- Rear shell of a tilting camera ball on a drone; 100 a year.
- Datum: ball centre; x left along the tilt axis, y backwards from the view, z up.
- It turns in a fork with cheeks at x ±32.6 and a bridge 48.6 from the centre.
- Tilt motor, left: 35 across, rotor face at x 17.6, four M2.5 threads on a 14 circle.
- Bearing, right: 10 × 19 × 5, outer face at x −32.
- A fixed 3 mm pin in the fork, 16 below the axis, reaches x −29.5. It must stop the tilt just past 30° up and 90° down.
- Front shell: meets at y −21, four 2.2 tapping screws at x ±22, z ±28.
- Camera plate: back at y 16, tapping screws at z ±36. Video board: 26 × 42, back at y 36.
- Tilt torque peaks at 0.09 N m. Showers.

The fork leaves room for a 96 mm sphere cut flat at x ±32, which keeps 0.6 mm at each cheek. I sinter this half in PA12 with a 1.6 mm wall and all its supports in place, then paint it.

The motor sinks into a 36.5 mm pocket with a 2 mm floor, so it adds no width. Opposite, the bearing's seat is bored after printing to 19.04 and 5 deep, for bonding; a 2 mm shoulder backs it.

The stop is a curved groove at 16 mm radius, 4.2 wide and 3 deep. Its arc runs 3° past each end of travel, and the pin's play adds about 2°. At 0.09 N m the pin meets it with under 6 N.

Two 6 mm posts hold the camera plate, two ribs bear the video board, and four blocks at the split take the front shell's screws.

The shells' shape alone wouldn't keep showers out: the split is a plain butt joint with no lip or gasket, the shell is open 17.5 mm wide behind the bearing, and the motor's four screw holes pass through the pocket's floor. So the front shell goes on with a thin bead of neutral-cure silicone round the rim and under its four screw heads, and the motor's four screws get the same under their heads. To open the ball, one cuts the bead and lays a new one afterwards. The bearing is a 6800-2RS, the same size with rubber seals, which drag a little on the tilt motor.

The cameras' cable comes in through the fork's hollow trunnion, inside the bearing, and rain could follow it. I ask the fork's designer to fill the 5 mm bore of the trunnion's grommet round the cable, at its outer end, with the same silicone.

CAD program (build123d, mm):

```python
"""Ball body. Looks along -y. The tilt motor lies in its left side, the idler bearing and the stop's groove in its right."""

import math
from build123d import *

M25_CLEAR = 2.9
LEAD_IN = 0.5
TAP_PILOT = 1.8
TAP_BOSS = 6
BALL_D = 96
BALL_WIDE = 64
BALL_WALL = 1.6
BALL_SPLIT = -21  # a butt joint, sealed with a bead of silicone
BALL_SCREWS = [(x, z) for x in (-22, 22) for z in (-28, 28)]
YOKE_GAP = 0.6
TILT_MOTOR = (35, 15, 5, 14, 19)
TILT_BEARING = (10, 19, 5)  # 6800-2RS: its seals keep rain out
BEARING_SEAT = TILT_BEARING[1] + 0.04  # bonded in
CAMERA_BACK = 14
CAMERA_PLATE = (26, 80, 2)
CAMERA_POSTS = (-36, 36)
VIDEO_Y = 36
TILT_RANGE = (-30, 90)
STOP_PIN_R = 16
STOP_GROOVE = (4.2, 3)
STOP_PAST = 3
CHEEK_IN = BALL_WIDE / 2 + YOKE_GAP
OUTWARD = Rot(0, 90, 0)


def block(x0, x1, y0, y1, z0, z1):
    return Solid.make_box(x1 - x0, y1 - y0, z1 - z0, Plane((x0, y0, z0)))


def rod(start, end, d):
    run = Vector(end) - Vector(start)
    return Solid.make_cylinder(d / 2, run.length, Plane(start, z_dir=run))


def socket_bore(mouth, end, d, lead=LEAD_IN):
    """The room for a tube or pin, with a lead-in at its mouth."""
    run = Vector(end) - Vector(mouth)
    cone = Solid.make_cone(d / 2 + lead + 0.2, d / 2, lead + 0.2, Plane(Vector(mouth) - run.normalized() * 0.2, z_dir=run))
    return rod(Vector(mouth) - run.normalized() * 2, end, d) + cone


def slab_x(x0, x1):
    return block(x0, x1, -400, 1100, -300, 400)


def post(place, d, z0, z1):
    """A round post along the z of a frame."""
    return place * rod((0, 0, z0), (0, 0, z1), d)


def ring(count, d, start=45):
    return [(d / 2 * math.cos(math.radians(start + 360 * k / count)), d / 2 * math.sin(math.radians(start + 360 * k / count))) for k in range(count)]


def sphere(r):
    """With its poles on the tilt axis."""
    return OUTWARD * Rot(0, 0, 45) * Solid.make_sphere(r)


def ball_half(y0, y1, kept):
    """The ball between two planes across its line of sight, hollow but for what is kept."""
    half = BALL_WIDE / 2
    room = (sphere(BALL_D / 2 - BALL_WALL) & slab_x(BALL_WALL - half, half - BALL_WALL)).cut(*kept)
    return (sphere(BALL_D / 2) & block(-half, half, y0, y1, -60, 60)) - room


def stop_groove():
    """The yoke's stop pin runs in it, and meets its ends."""
    up, down = TILT_RANGE
    with BuildPart() as groove:
        with BuildSketch(Plane.YZ.offset(-BALL_WIDE / 2 - 1)):
            with BuildLine() as path:
                CenterArc((0, 0), STOP_PIN_R, -90 - down - STOP_PAST, down - up + 2 * STOP_PAST)
            SlotArc(path.edge(), STOP_GROOVE[0])
        extrude(amount=STOP_GROOVE[1] + 1)
    return groove.part


half, motor_x = BALL_WIDE / 2, CHEEK_IN - TILT_MOTOR[1]
kept = [post(OUTWARD, TILT_MOTOR[0] + 4.5, motor_x - 2, 40), post(OUTWARD, TILT_BEARING[1] + 6, -40, TILT_BEARING[2] + 2 - half),
        post(OUTWARD, 2 * (STOP_PIN_R + BALL_WALL) + STOP_GROOVE[0], -40, STOP_GROOVE[1] + BALL_WALL - half),
        *(block(x - 1, x + 1, VIDEO_Y, 50, -16, 16) for x in (-8, 8)),  # bearers of the video board
        *(rod((0, CAMERA_BACK + CAMERA_PLATE[2], z), (0, 50, z), TAP_BOSS) for z in CAMERA_POSTS),
        *(block(*sorted((x - math.copysign(3, x), math.copysign(40, x))), BALL_SPLIT - 1, BALL_SPLIT + 8, z - 3, z + 3) for x, z in BALL_SCREWS)]
with BuildPart() as body:
    add(ball_half(BALL_SPLIT, 60, kept))
    add([post(OUTWARD, TILT_MOTOR[0] + 1.5, motor_x, 40), *(post(OUTWARD * Pos(x, y), M25_CLEAR, 10, 20) for x, y in ring(4, TILT_MOTOR[3]))], mode=Mode.SUBTRACT)
    add([socket_bore((-half, 0, 0), (TILT_BEARING[2] - half, 0, 0), BEARING_SEAT), post(OUTWARD, TILT_BEARING[1] - 1.5, -40, -20), stop_groove()], mode=Mode.SUBTRACT)
    add([rod((0, CAMERA_BACK, z), (0, CAMERA_BACK + 8, z), TAP_PILOT) for z in CAMERA_POSTS], mode=Mode.SUBTRACT)
    add([rod((x, BALL_SPLIT - 1, z), (x, BALL_SPLIT + 9, z), TAP_PILOT) for x, z in BALL_SCREWS], mode=Mode.SUBTRACT)

result = body.part
```
